A small multirotor stands on a wooden mast for adjustment and takes off from it. This part tops the mast and carries the craft. 20 are needed a year.

Heights count from the mast's top end.

- Mast: 12 mm square hardwood, permanently joined.
- Socket in the craft: 26 mm square at its mouth, 8 mm below the datum; it narrows by 25° a side to a flat ceiling 11 mm above the datum. The socket is printed ABS.
- The craft must rest on that ceiling, not wedge on the slopes, and lift off freely.
- A 4 mm lock pin crosses socket and part 5 mm above the datum.
- Loads: 16 N down at rest. Locked, with the rotors at full thrust: 22 N up, 25 N sideways and up to 5.8 N m of twist about the mast.
- Indoor and outdoor use; storage at 60 °C.

The head must carry on its tip and only guide with its sides. I make the taper 0.3 mm smaller a side than the socket, so the top lands on the ceiling first. The tip is 7.7 mm wide, about 7 after its 0.4 mm chamfer, and 16 N on it is only 0.3 MPa.

The mast enters a 12.2 mm square socket, 14 mm deep, and is glued. Its square form takes the twist. The socket runs up inside the taper, where the wall is still 2.9 mm at the mast's end. Below the taper a sleeve with 1.8 mm walls continues it, under a rim of the same thickness.

The pin hole is 4.3 mm and leaves 2.85 mm of solid above the mast.

ABS withstands the storage heat. It is printed standing on its tip, so the 25° slopes need no supports, with four perimeters for the twist.

The model, in build123d:

```python
"""Mast head. Its tip finds the frame's socket from 9 mm aside, and carries the craft.

The origin lies on the lock pin's axis, 5 mm above the mast's top end; z points up.
"""

from build123d import *

STICK = 12
SOCKET = STICK + 0.2
LEAD_IN = 0.5
WALL = 1.8  # the sleeve's wall and the rim's thickness
CONE_ANGLE, CONE_W, CONE_Z, CONE_PLAY = 25, 26, -13, 0.3
CONE_H = STICK / 2 - CONE_Z
MAST_TOP = -5
MAST_SLEEVE = 14
LOCK_D = 4
CUT = Mode.SUBTRACT
UP = (Align.CENTER, Align.CENTER, Align.MIN)
DOWN = (Align.CENTER, Align.CENTER, Align.MAX)


def at(origin, z=(0, 0, 1), x=None):
    return Location(Plane(origin, x_dir=x, z_dir=z))


def bore(d, mouth, along, depth, lead_in=0):
    """A round hole in the open part, from its mouth inward."""
    with Locations(at(mouth, along)):
        Cylinder(d / 2, depth, align=UP, mode=CUT)
        if lead_in:
            Cone(d / 2 + lead_in, d / 2, lead_in, align=UP, mode=CUT)


def socket(mouth, along, depth, side, size=SOCKET):
    """A square socket for a stick, with a flared mouth."""
    plane = Plane(mouth, x_dir=side, z_dir=along)
    with Locations(plane):
        Box(size, size, depth, align=UP, mode=CUT)
    with BuildSketch(plane) as flare:
        Rectangle(size + 2 * LEAD_IN, size + 2 * LEAD_IN)
    extrude(flare.sketch, LEAD_IN, taper=45, mode=CUT)


def mast_taper(high, level=0, play=0, mode=CUT):
    """The taper of the mast's head in the open part, whose origin lies at level."""
    with BuildSketch(Plane.XY.offset(CONE_Z - level)) as base:
        Rectangle(CONE_W - 2 * play, CONE_W - 2 * play)
    extrude(base.sketch, high, taper=CONE_ANGLE, mode=mode)


foot, rim = MAST_TOP - MAST_SLEEVE, CONE_W - 2 * CONE_PLAY
with BuildPart() as part:
    mast_taper(CONE_H, play=CONE_PLAY, mode=Mode.ADD)
    with Locations((0, 0, CONE_Z)):
        Box(rim, rim, WALL, align=DOWN)
    with BuildSketch(Plane.XY.offset(foot)):
        RectangleRounded(SOCKET + 2 * WALL, SOCKET + 2 * WALL, 1.5)
    extrude(amount=CONE_Z - foot)
    chamfer(part.faces().sort_by(Axis.Z)[-1].edges(), 0.4)
    socket((0, 0, foot), (0, 0, 1), MAST_SLEEVE, (1, 0, 0))
    bore(LOCK_D + 0.3, (0, CONE_W / 2, 0), (0, -1, 0), CONE_W)

result = part.part
```
